A wind sensor with a gas probe has to stand above the sheet-steel cover of a firefighting robot. Heights are from the cover's top face. The sensor sits in a steel plate, 50 mm square and 12 mm thick, whose upper face is at 389 mm. The sensor reaches up to 505 mm. Its gas probe, 28 mm across, hangs from the plate down to 279 mm, and outside air must be able to blow across it while it stays guarded from knocks. The cable comes up through the cover below the sensor and should be hidden. There the cover is 2 mm sheet, welded to a 6 mm steel plate beneath that stiffens it. Allow for a snagged hose or branch pulling sideways at the top with 500 N. Hot spray and soot. 100 a year.

A square tube is post, cable duct and probe guard in one. I use 50 × 50 mm S235 with a 2 mm wall, the same width as the plate it carries, sawn to 377 mm so that the plate's top comes to 389. Both ends weld to their steel neighbours.

For air, five slots of 30 × 6 mm are milled through two opposite walls, centred from 315 to 367 mm up at 13 mm steps. They lie beside the probe, so wind passes straight across it. The bars between them keep knocks off.

The snagged hose bends the foot with 500 N × 0.505 m = 253 N m. The tube's section modulus, with its rounded corners, is 5,660 mm³, which gives 45 MPa. The slots are near the top, where the moment is far smaller. Paint after welding keeps rust off the outside. Spray also blows in through the slots, and a paint gun doesn't reach in there, so the inside gets its own coat: primer poured in through the plate's hole for the sensor, swilled round and drained through the cable's hole in the cover.

CAD program (CadQuery, mm):

```python
"""Mast. Its louvres let air reach the gas probe."""

import cadquery as cq

COVER_TOP = 575
MAST_SIDE = 50
MAST_TOP = 952
LOUVRES = [890 + 13 * k for k in range(5)]
LOUVRE = (30, 6)

bore = (
    cq.Workplane("XY")
    .rect(MAST_SIDE - 4, MAST_SIDE - 4)
    .extrude(MAST_TOP - COVER_TOP)
    .edges("|Z")
    .fillet(2)
)
louvres = (
    cq.Workplane("XZ")
    .pushPoints([(0, z - COVER_TOP) for z in LOUVRES])
    .slot2D(*LOUVRE)
    .extrude(MAST_SIDE, both=True)
)
mast = (
    cq.Workplane("XY")
    .rect(MAST_SIDE, MAST_SIDE)
    .extrude(MAST_TOP - COVER_TOP)
    .edges("|Z")
    .fillet(4)
    .cut(bore)
    .cut(louvres)
)

result = mast
```
